Toy electronic blocks snap together side by side. This part fills a window in a block's wall and carries what joins them: three electric contacts and two magnets. The facing block has the same part, turned round.

Datum: the block's middle, at its underside; the wall is toward +x.
- Window: 11 wide, 5.3 high, corners 2.1, centred at z = 10. The wall is 1.5 thick, and its outer face is at x = 19.8 there.
- Contacts: 2 across, 3 apart, centred at z = 10. Some have a head 2.4 across and 0.5 thick, which must lie flush. Others are soldered while in place.
- Magnets: 6 across, 3 thick. They pull outward with 2.5 N, and a child must never get at them.
- The circuit board's top is at z = 8.3 and its edge at x = 18.1. The deck's underside is at z = 17.8.
- The part goes in from inside.
- 250,000 a year.

Soldering heat rules out ABS, so this is moulded nylon (PA6).

A nose 0.04 larger than the window presses into it and ends flush outside. A flange behind the wall stops it from being pulled out, and the board's edge, 0.05 behind the nose, from being pushed in.

The magnets sit in two rings at y = ±7, raised to z = 13.2. Level with the contacts they would foul the board and break into the outer contact holes; raised, they leave about 1.1 of nylon there. Their faces lie behind the wall and the nose, about 1.6 from the outside: near enough to pull, and out of reach. Their bore of 6.05 leaves room for glue.

The contact holes are 1.96, a press fit. A counterbore 0.5 deep sinks the heads flush, and its step keeps a finger from pushing a headed contact in.

CAD program (build123d, mm):

```python
"""Contact insert. Carries three contacts and, in two rings, the magnets that lie against the cover's wall."""

import math
from functools import cache
from build123d import *

PITCH = 20  # stud to stud, and the height of a brick
HALF = PITCH / 2
PLAY = 0.2  # a brick is so much smaller than its place on the grid
CORNER = HALF - PLAY / 2
FACE = PITCH - PLAY / 2  # middle of a 2 x 2 brick to its side
WALL = 1.5
DRAFT = 0.7
SLOPE = math.tan(math.radians(DRAFT))
LEAD_IN = 0.3
DECK = (17.8, 19.2)
WINDOW = (11, 5.3, 2.1)  # wide, high, corner
WINDOW_Z = HALF
BOARD_Z, BOARD_T = 7.5, 0.8
BOARD_TOP = BOARD_Z + BOARD_T
INSERT_FACE = FACE - WINDOW_Z * SLOPE
FLANGE_X, FLANGE_T = 18.15, 1.2
FLANGE_SEAT = 18.25  # a flange that lies on the wall reaches so far
FLANGE_Z = (BOARD_TOP + 0.1, 14.2)
FLANGE_LAP = 1.2
INSERT_TIGHT = 0.04
MAGNET_D, MAGNET_T = 6, 3
MAGNET_Y, MAGNET_Z = 7, 13.2
MAGNET_RING, GLUE_PLAY = (7.8, 2.7), 0.05  # across, deep
CONTACT_PITCH, CONTACT_D = 3, 2  # supply, signal, ground
PAD_HEAD = (2.4, 0.5)  # sunk flush in the insert, so that a contact pad can't be pushed in: across, thick
TOP = (Align.CENTER, Align.CENTER, Align.MAX)


@cache
def outline(nx, ny, inset=0.0):
    """Plan of a block of nx by ny studs."""
    long, wide = nx * PITCH - PLAY - 2 * inset, ny * PITCH - PLAY - 2 * inset
    with BuildSketch() as plan:
        if nx == ny == 1:
            Circle(wide / 2)
        elif min(nx, ny) == 1:
            SlotOverall(max(long, wide), min(long, wide), rotation=90 * (ny > nx))
        else:
            RectangleRounded(long, wide, CORNER - inset)
    return plan.sketch


def block(nx, ny, height, inset=0.0, edge=0.0, z=0.0):
    """The drafted body of a block, or with an inset the room inside it."""
    with BuildPart() as body:
        extrude(Plane.XY.offset(z) * outline(nx, ny, inset), height, taper=DRAFT)
        if edge:
            fillet(body.edges().group_by(Axis.Z)[-1], edge)
    return body.part


def wall_plane(x, z=WINDOW_Z):
    """A plane at a module's +x wall that looks outward; its y is the module's z."""
    return Plane((x, 0, z), x_dir=(0, 1, 0), z_dir=(1, 0, 0))


def module_room():
    return block(2, 2, DECK[0], WALL)


def insert(seat=FLANGE_SEAT):
    """An insert in the +x window, in the module's coordinates: a nose that fills the window, and a flange behind the wall.
    The board's edge stands behind the nose, so that it can't be pushed in."""
    wide, high, corner = WINDOW
    with BuildPart() as part:
        with BuildSketch(wall_plane(FLANGE_X)):
            RectangleRounded(wide + INSERT_TIGHT, high + INSERT_TIGHT, corner + INSERT_TIGHT / 2)
        extrude(amount=INSERT_FACE - FLANGE_X)
        with BuildSketch(wall_plane(FLANGE_X - FLANGE_T, sum(FLANGE_Z) / 2)):
            RectangleRounded(wide + 2 * FLANGE_LAP, FLANGE_Z[1] - FLANGE_Z[0], LEAD_IN)
        extrude(amount=seat - FLANGE_X + FLANGE_T)
    return part.part


magnets = [wall_plane(FLANGE_X, MAGNET_Z).location * Pos(side * MAGNET_Y, 0) for side in (1, -1)]
with BuildPart() as part:
    with Locations(*magnets):
        Cylinder(MAGNET_RING[0] / 2, MAGNET_RING[1], align=TOP)
    add(module_room(), mode=Mode.INTERSECT)
    add(insert(FLANGE_X))
    with Locations(*magnets):
        Cylinder((MAGNET_D + GLUE_PLAY) / 2, MAGNET_T, align=TOP, mode=Mode.SUBTRACT)
    with Locations(wall_plane(INSERT_FACE).location):
        with GridLocations(CONTACT_PITCH, 0, 3, 1):
            CounterBoreHole((CONTACT_D - INSERT_TIGHT) / 2, (PAD_HEAD[0] + GLUE_PLAY) / 2, PAD_HEAD[1], HALF)

result = part.part
```
